A small polypropylene tank in a mopping robot feeds the mop. Its lid closes it watertight for life, connects the tubes and holds the tank down.

Datum: centre of the tank's rim, z up from the rim, x along the tank, in mm.

- Rim: 60.2 × 30.7 outside; opening 57.2 × 27.7, corners about 6.
- Inside depth: 37.
- A post on the chassis at (−35.5, −4.3), top level with the rim, takes a 2.9 screw.
- Three silicone tubes, 2.5 bore and 4 outside, with 3 wide spring clips: outlet to a pump, inlet from the refill port, overflow.
- The outlet must draw from near the tank's floor.
- Free height above the rim: 18, tube bends included.
- Water with some cleaning agent, no pressure; the overflow is always open.
- 300,000 a year.

The tank is polypropylene, which hardly any adhesive holds, so the lid is moulded in PP as well and welded on.

It is a plate 1.6 mm thick, flush with the rim. Under it a weld bead runs along the rim, 1.5 mm wide like the rim itself and 1 mm high.

Hot-plate welding takes about 0.5 mm off lid and rim each. A plate that lies flat on the rim has no stock for this, so its weld can't be relied on to be watertight, and its ear ends about 1 mm too low for the post. The bead gives the weld its stock, and its 1 mm makes up for what melts away, so the ear lies level with the post. No rib centres the lid in the opening: it would stand right beside the bead, in the way of the hot plate and the melt. The welding jigs centre the lid instead.

An ear on one end reaches over the chassis post. One screw through its 3.4 mm hole holds the lid down, and with it the tank.

The three tube nipples stand in a row 18 mm apart, which leaves room to fit the clips. They are 3.7 mm across, so a 2.5 mm tube stretches tight, and 4.9 mm high, enough for the 3 mm clip. They end 6.5 mm above the rim and leave the rest of the height for the bends. The middle one continues 5 mm below the plate. A length of the same tube pushed on there reaches down to just above the floor for the outlet. It goes on before the lid is welded, so the hot plate needs a hole that clears it.

The model, in CadQuery:

```python
"""Water tank lid, in the robot's coordinates: the centre of the tank's rim is at (-66.5, 125.25, 60)."""

import math
import cadquery as cq

DRAFT = 0.6
CLEAR = 3.4
TANK, TANK_TOP = (-97, -36, 109.5, 141), 60
TANK_SCREW, TANK_PORTS = (-102, 121), [(x, 127) for x in (-68, -50, -86)]  # outlet, inlet and overflow
NIPPLE = 3.6
NIPPLE_BORE = 1.9


def rect(x0, x1, y0, y1, r, grow=0):
    return (
        cq.Sketch()
        .push([((x0 + x1) / 2, (y0 + y1) / 2)])
        .rect(x1 - x0 + 2 * grow, y1 - y0 + 2 * grow)
        .reset()
        .vertices()
        .fillet(r + grow)
    )


def taper(height, draft=DRAFT):
    return abs(height) * math.tan(math.radians(draft))


top = cq.Workplane("XY", origin=(0, 0, TANK_TOP))

plate = top.placeSketch(rect(*TANK, 8, -0.4)).extrude(1.6, taper=2)
lug = (
    top.center(TANK_SCREW[0] + 4.5, TANK_SCREW[1] + 1)
    .slot2D(math.hypot(9, 2) + 8, 8, math.degrees(math.atan2(2, 9)))
    .extrude(1.6, taper=2)
)
screw_hole = top.pushPoints([TANK_SCREW]).circle(CLEAR / 2).extrude(1.6)

# weld bead, as wide as the tank's rim; half its height melts away
bead = (
    top.placeSketch(rect(*TANK, 8, -0.4)).extrude(-1, taper=DRAFT)
    .cut(top.placeSketch(rect(*TANK, 8, -1.9)).extrude(-1, taper=-DRAFT))
)

nipples = (
    top.workplane(offset=1.6)
    .pushPoints(TANK_PORTS)
    .circle((NIPPLE + 0.1) / 2)
    .extrude(4.9, taper=DRAFT)
)
dip_nipple = (  # for the dip tube
    top.pushPoints(TANK_PORTS[:1])
    .circle((NIPPLE + 0.1) / 2)
    .extrude(-5, taper=DRAFT)
)

# Deep holes on tapered pins.
bores = (
    top.workplane(offset=-5)
    .pushPoints(TANK_PORTS)
    .circle((NIPPLE_BORE + taper(8)) / 2)
    .extrude(11.5, taper=DRAFT)
)

result = (
    plate.union(lug)
    .cut(screw_hole)
    .union(bead)
    .union(nipples)
    .union(dip_nipple)
    .cut(bores)
)
```
